A suction pad for lifting glass is a soft oval cup, 388 x 180 mm over its free lip. This part is the stiff core inside the rubber. It joins the rubber to the lifter's frame and lets the air out.

From the pad's centre, with v along its length:
- Rubber: moulded round the core and bonded to it. It must not peel off if the bond ages. The lip needs at least 25 mm of free rubber all round.
- Frame: four M8 bolts at (±22, ±92), which reach 8.9 mm into the part from behind. They may not come out at the face.
- Air: a hose fitting G1/8 with 7 mm of thread, at (0, -98), from behind.
- Load: 1.65 kN per pad, along the glass or straight off it, when half of the pads have failed and the pane is off centre.
- Weather, wet glass, glass dust. Low mass matters, as the lifter is carried by hand.
- 1200 a year.

Low mass and wet glass point to aluminium. I laser-cut the core from 9.53 mm 6061-T6 plate, then tap it, and blast and prime it for the bond.

The thickness comes from the threads. It takes the bolts' whole 8.9 mm, more than one diameter, and they still end below the face. Strength asks for far less: if the load is spread over the length, the ends beyond the bolts bend at under 20 MPa.

The outline is an oval of 324 x 116 mm. It follows the cup at a constant distance and leaves 32 mm for the lip all round, so the lip bends evenly.

Sixteen 10 mm holes run round the plate, 14 mm in from its edge. The rubber flows through them and joins its face to its back, so it stays on even where the bond lets go. The G1/8 port goes straight through, which makes it the air passage as well.

The part in FreeCAD (millimetres):

```python
"""Pad plate."""

import FreeCAD as App
import Part
from FreeCAD import Vector

SIDES = (1, -1)
T_HEAVY = 9.53
G18 = (9.728, 0.907)
PAD_LENGTH, PAD_WIDTH = 388, 180
PLATE_R = 58
PAD_RUN = PAD_LENGTH - PAD_WIDTH
PAD_BOLTS = [(sx * 22, sz * 92) for sx in SIDES for sz in SIDES]
PAD_PORT = 98
PAD_KEY_D, PAD_KEY_R = 10, 44  # holes through which the rubber joins its face to its back


def swung(point, centre, angle):
    p = App.Rotation(Vector(0, 0, 1), angle).multVec(Vector(point[0] - centre[0], point[1] - centre[1], 0))
    return (centre[0] + p.x, centre[1] + p.y)


def pierce(shape, spots, d):
    """Holes through all of the plate."""
    holes = [Part.makeCylinder(d / 2, T_HEAVY + 2, Vector(x, y, -1)) for x, y in spots]
    return shape.cut(holes)


PAD_KEYS = [(sx * PAD_KEY_R, k * PAD_RUN / 4) for sx in SIDES for k in range(-2, 3)]
PAD_KEYS += [swung((PAD_KEY_R, s * PAD_RUN / 2), (0, s * PAD_RUN / 2), s * angle) for s in SIDES for angle in (45, 90, 135)]


def pad_blank():
    r, y = PLATE_R, PAD_RUN / 2
    outline = Part.Wire([
        Part.LineSegment(Vector(r, -y, 0), Vector(r, y, 0)).toShape(),
        Part.Arc(Vector(r, y, 0), Vector(0, y + r, 0), Vector(-r, y, 0)).toShape(),
        Part.LineSegment(Vector(-r, y, 0), Vector(-r, -y, 0)).toShape(),
        Part.Arc(Vector(-r, -y, 0), Vector(0, -y - r, 0), Vector(r, -y, 0)).toShape(),
    ])
    blank = Part.Face(outline).extrude(Vector(0, 0, T_HEAVY))
    return pierce(blank, PAD_KEYS, PAD_KEY_D)


part = pad_blank()
part = pierce(part, PAD_BOLTS, 8)
part = pierce(part, [(0, -PAD_PORT)], G18[0])

result = part
Part.show(result)
```
